The control end of a warehouse cart has a welded, coated steel panel. This part gives it a smooth, separately coloured face behind the controls, which are fitted through it and help to hold it.

From the panel's middle and the running ledge (across, up):
- antenna, 75 across, on an M16 stud at (0, 97);
- push button, 22.3 hole, at (-273, 95);
- socket, 24 body, at (-207, 98), with four M3 screws on a 32 mm square;
- a guard's M4 screws at (±37.5, 68);
- a distance sensor bolted straight to the bare panel, 78 to 160 across and from 90 up; its lead, with an 11 mm plug hole, enters at (119, 70).

Free area: up to 403 each side, above bumpers that end at 57, below 125, where the panel's face starts to bend back into a ledge at its top. Required: 400 a year.

The steel panel behind carries every load, so this is only a skin. Aluminium 5052-H32, 0.91 mm thick, uses little of the fittings' thread length and lies flat. It is laser-cut, painted and bonded on; the button, socket, antenna and guard then clamp it as well.

It is 776 wide and runs from 59 to 125, 2 mm clear of the bumpers. The distance sensor must sit on bare steel, so a notch open at the top, 110 wide at its foot and starting at 80, leaves the panel free around it. A matching notch on the left leaves a tongue in the middle, 94 wide at its top, for the 75 mm antenna.

The holes follow the fittings: 16.5, 22.3 and 24.5, with 3.4 and 4.5 for the screws and 11 for the sensor's plug.

The model, in CadQuery:

```python
"""Front fascia."""

import cadquery as cq

T1 = 0.91
LEAD_HOLE = 11
FASCIA_HALF, FASCIA_Z, NOTCH_TOP, NOTCH_FOOT, NOTCH_Z = 388, (59, 125), (47, 180), (60, 170), 80
BUTTON = (-273, 95)
BUTTON_HOLE = 22.3
SOCKET = (-207, 98)
SOCKET_PITCH = 32
SOCKET_D = 24
ANTENNA = (0, 97)
RANGER_LEAD = (119, 70)
GUARD_SCREW = (37.5, 68)
CLEAR = {3: 3.4, 4: 4.5, 5: 5.5, 6: 6.6, 8: 9, 10: 11, 12: 13.5}
BOTH = (-1, 1)


def grid(centre, across, high=0):
    """Two or four points about a centre."""
    return [(centre[0] + i * across / 2, centre[1] + k * high / 2) for i in (BOTH if across else (0,)) for k in (BOTH if high else (0,))]


def mirrored(points):
    return [(s * x, z) for s in BOTH for x, z in points]


SOCKET_SCREWS = grid(SOCKET, SOCKET_PITCH, SOCKET_PITCH)
controls = True

low, high = FASCIA_Z
p = (
    cq.Workplane("XZ")
    .moveTo(0, (low + high) / 2)
    .rect(2 * FASCIA_HALF, high - low)
    .extrude(T1)
    .edges("|Y")
    .fillet(3)
)

for s in BOTH:
    notch = [(s * NOTCH_TOP[0], high), (s * NOTCH_FOOT[0], NOTCH_Z), (s * NOTCH_FOOT[1], NOTCH_Z), (s * NOTCH_TOP[1], high)]
    p = p.cut(cq.Workplane("XZ").polyline(notch).close().extrude(T1))

holes = [
    (16.5, [ANTENNA]),
    (LEAD_HOLE, [RANGER_LEAD]),
    (CLEAR[4], mirrored([GUARD_SCREW])),
]
if controls:
    holes += [
        (BUTTON_HOLE, [BUTTON]),
        (SOCKET_D + 0.5, [SOCKET]),
        (CLEAR[3], SOCKET_SCREWS),
    ]
for d, points in holes:
    p = p.cut(cq.Workplane("XZ").pushPoints(points).circle(d / 2).extrude(T1))

result = p
```
